This post divides the openings of two doors in the front of a machine cabinet. Sizes are in mm from the middle of its foot, on the front face.
- It stands between two rails 525 apart. Each rail has a 14 wide stop that crosses the post's end, 12 behind the front.
- The openings end at x = -27.5 and 27.5. The left door, 12 deep, shuts flush against the post.
- The right door closes on a foam strip 8 wide and 4 thick, which starts 1.5 from the opening's edge and needs a seat 12 behind the front.
- Each door's latch cam must catch the post: it turns 14 behind the front, and stops 5.5 short of the opening's edge.
- A 6 kg switch box hangs half on this post, on two standoffs 12 across, at x = 16.5, heights 62.5 and 462.5, whose ends lie 13.5 behind the front.
- Dusty site; yearly need: 800.

Both doors need the same thing from the post: a face flush with them and a stop behind. A hat section folded from 1.5 mm DC01 gives both in one piece, with laser and brake only.

The front face is 55 mm wide. At each edge the sheet turns back by 12 mm, the left door's depth, and then out into a 14 mm lip. The left door shuts on it. The foam strip takes up 1.5 + 8 = 9.5 mm of it on the right. Each cam hooks 14 - 5.5 = 8.5 mm behind it, and passes the lip's back, 13.5 mm from the front, by 0.5 mm.

The hollow behind the face takes the switch box's standoffs, with 3.5 mm left to the side wall. Their ends are level with the lips' backs, so the lip doesn't hold the box off.

The lips stop 16 mm from each end and clear the rails' own stops by 2 mm.

The part in OpenSCAD (millimetres):

```openscad
// Middle post.

$fn = 96;

FRAME_T = 1.5;
SILL_Z = 132;
LINTEL_Z = 657;
MID_POST_W = 55;
REBATE = 12;
LIP = 14;
LIP_GAP = 2;
OPENING_H = LINTEL_Z - SILL_Z;

w = MID_POST_W / 2;
height = OPENING_H;
eps = 0.01;

function arc(centre, r, start, end) =
    let (n = $fn / 4)
    [for (i = [0:n]) let (a = start + (end - start) * i / n)
        centre + r * [cos(a), sin(a)]];

// The section of the folded sheet, inside radii are t.
module folded(t) {
    front_bend = [w - 2 * t, 2 * t];
    lip_bend = [w + t, REBATE - t];
    half = concat(
        arc(front_bend, 2 * t, -90, 0),
        arc(lip_bend, t, 180, 90),
        [[w + LIP, REBATE], [w + LIP, REBATE + t]],
        arc(lip_bend, 2 * t, 90, 180),
        arc(front_bend, t, 0, -90)
    );
    polygon(concat(
        half,
        [for (i = [len(half) - 1:-1:0]) [-half[i].x, half[i].y]]
    ));
}

difference() {
    linear_extrude(height) folded(FRAME_T);

    // The lips stop short of both ends.
    for (z = [-eps, height - LIP - LIP_GAP])
        translate([-50, REBATE - FRAME_T, z])
            cube([100, 10, LIP + LIP_GAP + eps]);
}
```
